- Fixed end flange of a welded bellows that seals a moving shaft into a vacuum chamber.
- Datum: the level seat it stands on; angles about the shaft axis.
- Seat: 55 mm recess with a face O-ring between 41.6 and 47 mm diameter. On a 35 mm circle, four M4 screws come up 6 mm at 45°, 135°, 225° and 315°, a 4.01 mm dowel comes up 5 mm at 90°, and an air vent opens at 270°.
- Bush: 25.96 mm, passes right through.
- Bellows: 44.5 mm outside, 27 mm inside, thin diaphragms, edge-welded at 13.5 mm height. The air inside must reach the vent.
- Dust sleeve: 49.2 mm bore with a springy foot, stands on the seat and must pull off by hand.
- 1e-8 mbar outside, air inside; 120 °C bake; at most 180 N of air load.
- Quantity: 400 a year.

The flange is part of the vacuum wall and is welded to thin stainless, so it is turned from 316L. At 48.6 mm across it covers the O-ring.

A heavy edge would draw the heat away from the thin diaphragm. A groove under the top edge therefore leaves a lip only 0.4 mm thick to weld to.

The screw threads are blind and drilled from the air side, so they open no path to the vacuum. The dowel hole is reamed to 4.03 mm and fixes the angle. The bush leaves only a 0.5 mm gap inside the bellows, so a 40 mm recess, 1 mm deep, joins that gap to a 3.3 mm hole over the vent.

For the sleeve I mill three lands, 5 mm wide and 3.5 mm high, on a 49.28 mm diameter. That is 0.08 mm over the sleeve's bore: enough grip to hold, yet it still pulls off. A 15° cone leads the foot on.

The model, in OpenSCAD:

```openscad
// Shaft guide.

$fn = 192;
eps = 0.01;

NOSE_ANGLE = 15;
GUIDE_BORE = 26;
FLANGE_D = 48.6;
FLANGE_T = 10.5;
RECESS_D = 40;
RECESS_L = 1;
SCREW_CIRCLE = 35;
SCREW_D = 4;
SCREW_PITCH = 0.7;
SCREW_TAP_L = 7.5;
PIN_SLIP = 4.03;
PIN_DEPTH = 7;
VENT_D = 3.3;
BELLOWS_D = 44.5;
BELLOWS_FOOT = 13.5;
LIP_GROOVE_D = 42;
LIP_GROOVE_W = 2.6;
LOWER_D = 50.8;
LOWER_WALL = 0.8;
LOWER_BORE = LOWER_D - 2 * LOWER_WALL;
// the foot springs over the lands and pulls off at about 50 N
LANDS = 3;
LAND_D = LOWER_BORE + 0.08;
LAND_W = 5;
LAND_L = 3.5;
SCREWS = [45, 135, 225, 315];
DOWEL = 90;
VENT = 270;

// Length of a lead-in cone between two diameters.
function taper(d, nose) = (d - nose) / 2 / tan(NOSE_ANGLE);

// Revolves an outline of [diameter, z] points about z.
module turned(points) {
    rotate_extrude()
        polygon([for (p = points) [p[0] / 2, p[1]]]);
}

module ring(bore, d, z, height) {
    turned([[bore, z], [d, z], [d, z + height], [bore, z + height]]);
}

// A blind thread from the underside, drilled two pitches deeper.
module tapped(d, pitch, length) {
    translate([0, 0, -eps]) {
        cylinder(d = d, h = length + eps);
        cylinder(d = d - pitch, h = length + 2 * pitch + eps);
    }
}

// Places children on the screw circle.
module station(angle) {
    rotate([0, 0, angle])
        translate([SCREW_CIRCLE / 2, 0, 0])
            children();
}

module lands() {
    land_root = FLANGE_D - 1; // the lead-in runs on into the flange
    land_top = LAND_L + taper(LAND_D, land_root);
    intersection() {
        turned([[0, 0], [LAND_D, 0], [LAND_D, LAND_L], [land_root, land_top], [0, land_top]]);
        for (i = [0 : LANDS - 1])
            rotate([0, 0, i * 360 / LANDS])
                translate([0, -LAND_W / 2, 0])
                    cube([LAND_D, LAND_W, FLANGE_T]);
    }
}

difference() {
    union() {
        lands();
        cylinder(d = FLANGE_D, h = FLANGE_T);
        cylinder(d = BELLOWS_D, h = BELLOWS_FOOT);
    }

    // leaves a weld lip
    ring(LIP_GROOVE_D, BELLOWS_D + 2 * eps, FLANGE_T, LIP_GROOVE_W);

    translate([0, 0, -eps])
        cylinder(d = GUIDE_BORE, h = BELLOWS_FOOT + 2 * eps);
    translate([0, 0, BELLOWS_FOOT - RECESS_L])
        cylinder(d = RECESS_D, h = RECESS_L + eps);

    for (angle = SCREWS)
        station(angle)
            tapped(SCREW_D, SCREW_PITCH, SCREW_TAP_L);

    station(DOWEL)
        translate([0, 0, -eps])
            cylinder(d = PIN_SLIP, h = PIN_DEPTH + eps);

    // the bellows breathes through the recess and this hole
    station(VENT)
        translate([0, 0, -eps])
            cylinder(d = VENT_D, h = BELLOWS_FOOT + 2 * eps);
}
```
